The disc that shuts a 150 mm vacuum port carries a rubber seal and is pushed on to its seat by balls. Distances count from the valve's mid-plane.

A carriage fills the first 4 mm. In it are eight 6 mm balls whose tops stand at 6 mm, on a 114 mm circle centred, when shut, 2 mm below the disc's centre. The flat seat is at 11 mm. The FKM seal is moulded on at 157 mm diameter, with a foot 6 mm wide and 3.5 mm total height.

In travel the seal must clear the seat by 0.9 mm. Then the carriage moves 9 mm down past the disc, which must go straight out and squeeze the seal 0.7 mm. Pressure must not drive the balls back, even if the carriage stops 1.5 mm early or late. A 10 mm stud at the centre of the inner face takes the return spring.

Shut, it holds 1.6 bar from either side. It bakes at 200 °C shut, 250 °C open. 600 a year.

The disc must turn 9 mm of carriage travel into 0.9 + 0.7 = 1.6 mm of lift. It is a laser-cut 316L disc, 166 mm across, faced to 4.7 mm, with ball troughs milled in its inner face.

**Troughs.** They start 1.9 mm deep, which leaves the disc 0.1 mm clear of the carriage. The floor rises at 18° for the first 1.12 mm of lift, then at about 9° and 5° as the seal stiffens. The last 3 mm are level, so pressure has no slope to push the balls along, and the carriage may stop 1.5 mm either way.

**Thickness.** The seal's groove is 2.2 mm deep. The seal's top then lies at 4.1 + 4.7 - 2.2 + 3.5 = 10.1 mm, 0.9 mm off the seat.

**Strength.** As a plain disc held only at the seal, it sees 1.24 x 0.16 x 78.5²/4.7² = 55 MPa. With the same moment on the 2.8 mm left under a trough, that is 156 MPa: below 316L's yield of 170 MPa cold, but above the 137 MPa or so that it keeps at 200 °C. The troughs' deep ends lie at least 50.6 mm from the centre, though, where the moment is at most 1 - 0.576 x (50.6/78.5)² = 0.76 of that. They see 119 MPa, below yield at 200 °C too.

A seat 1 mm deep centres the stud.

CAD program (CadQuery, mm):

```python
"""Gate. Ball troughs and the stud's seat on the inner face, the seal's groove on the outer.
Z counts from the inner face toward the valve's seat; that face is 4.1 mm from the mid-plane in travel. Y points up."""

from math import cos, radians, sin
import cadquery as cq

OVERRUN = 9
GATE_SPREAD = 1.6
TROUGH_DEPTH = 1.9
RAMP = [(OVERRUN, 0), (5.5, 0.7), (3.5, 0.9), (1.5, 1), (-1.5, 1)]  # height of the carriage over its locked place, share of the spread
BALL_D, BALL_CIRCLE, BALL_DROP = 6, 114, 2
BALLS = [(BALL_CIRCLE / 2 * cos(radians(a + 22.5)), BALL_CIRCLE / 2 * sin(radians(a + 22.5)) - BALL_DROP) for a in range(0, 360, 45)]
GATE_D, GATE_T, GROOVE_DEPTH = 166, 4.7, 2.2
SEAL_D = 157
SEAL_W = 6
STUD_D = 10
STUD_SEAT = 1
MARK_D = 3
MARK_DEPTH = 0.3
GATE_MARK = (0, 70)


def ramp(spread):
    """The ball's way as (y, depth): 18 degrees at most while the plate is free, ever gentler as the seal is squeezed, then level."""
    return [(y, TROUGH_DEPTH - share * spread) for y, share in RAMP]


def trough(radius, spread):
    """What a sphere sweeps along the ball's way in a plate: from the deep seat, up the ramp, on to the level lock."""
    way = [cq.Vector(0, y, depth - BALL_D / 2) for y, depth in ramp(spread)]
    diagonal = radius * sin(radians(45))
    hollow = []
    for start, end in zip(way, way[1:]):
        # neighbouring runs overlap below the ball's way
        first = 0 if start is way[0] else -1
        last = (end - start).Length + (0 if end is way[-1] else 1)
        hollow.append(
            cq.Workplane(cq.Plane(origin=start, xDir=end - start, normal=(1, 0, 0)))
            .moveTo(first - radius, 0)
            .threePointArc((first - diagonal, diagonal), (first, radius))
            .lineTo(last, radius)
            .threePointArc((last + diagonal, diagonal), (last + radius, 0))
            .close()
            .revolve(360, (0, 0), (1, 0))
        )
    return hollow


gate = cq.Workplane("XY").circle(GATE_D / 2).extrude(GATE_T)
gate = gate.cut(
    cq.Workplane("XY", origin=(0, 0, GATE_T))
    .circle((SEAL_D + SEAL_W) / 2)
    .circle((SEAL_D - SEAL_W) / 2)
    .extrude(-GROOVE_DEPTH)
)
gate = gate.cut(cq.Workplane("XY").circle(STUD_D / 2).extrude(STUD_SEAT))
runs = trough(BALL_D / 2, GATE_SPREAD)
for x, y in BALLS:
    for run in runs:
        gate = gate.cut(run.translate((x, y, 0)))
# match mark
gate = gate.cut(cq.Workplane("XY", origin=(*GATE_MARK, GATE_T)).circle(MARK_D / 2).extrude(-MARK_DEPTH))

result = gate
```
